- This wheel cuts out the lid of a food can just inside the seam.
- Datum: its axis, and the end of the gear hub it sits on.
- The hub is 8.8 mm across there and widens away from the wheel at 24° a side. Beyond the datum it goes on for 2.4 mm with four flats 7.6 mm apart, which must turn the wheel.
- A retaining washer lies 2.65 mm from the datum.
- The axle leans 24° from square to the can's wall, so the hub's side presses squarely on top of the seam. The lid's underside lies up to 5.25 mm below that top.
- The seam's inner wall leans a further 4°. The wheel should lie along it and hold the seam in place.
- Load: 300 N to pierce tinplate 0.18 to 0.25 mm thick.
- Life: 1,500 cans. Salt, acid, washing by hand.
- 300,000 a year.

The edge must get through the deepest lid, so it reaches 5.4 mm below the seam's top. Along the leaning disc that is 5.4 / cos 24° = 5.9 mm, which with the hub's size leads to a diameter of 19 mm.

The edge lies 1.8 mm from the hub-side face. The bevel on that side is ground at 28°, the axle's 24° plus the wall's 4°, so it lies flat along the seam. The outer bevel runs to a 14 mm face, and the two meet at about 44°, a stout edge for tinplate.

The wheel is a flat disc, 2.5 mm thick, blanked from 420 stainless, hardened to 53 HRC and then ground. That steel takes an edge and stands washing. The hole has four flats with 0.1 mm of clearance on the hub, so the wheel drops on and needs no fastening of its own.

The model, in FreeCAD:

```python
"""Cutting wheel. Two bevels meet in the edge; the inner one lies on the seam's inner wall, and keeps the seam on the feed wheel."""

from math import cos, radians, tan

import FreeCAD as App
import Part
from FreeCAD import Vector

RUN = 0.1
TILT = 24
RIM_GAP = 2.4
RIM_LEAN = 4
OVERLAP = 3
CUTTER_D, CUTTER_FACE_D, CUTTER_T, EDGE_Z, INNER_BEVEL = 19, 14, 2.5, 1.8, TILT + RIM_LEAN
HUB_AF = 7.6
TAPER = tan(radians(TILT))
HUB_D = CUTTER_D - 2 * ((RIM_GAP + OVERLAP) / cos(radians(TILT)) - EDGE_Z * TAPER)


def squared(d, flats, height):
    """A round with four flats."""
    block = Part.makeBox(flats, flats, height, Vector(-flats / 2, -flats / 2, 0))
    return Part.makeCylinder(d / 2, height).common(block)


inner = CUTTER_D / 2 - EDGE_Z / tan(radians(INNER_BEVEL))
inner_bevel = Part.makeCone(inner, CUTTER_D / 2, EDGE_Z)
outer_bevel = Part.makeCone(CUTTER_D / 2, CUTTER_FACE_D / 2, CUTTER_T - EDGE_Z, Vector(0, 0, EDGE_Z))
wheel = inner_bevel.fuse(outer_bevel).cut(squared(HUB_D + RUN, HUB_AF + RUN, CUTTER_T))

result = wheel
Part.show(result)
```
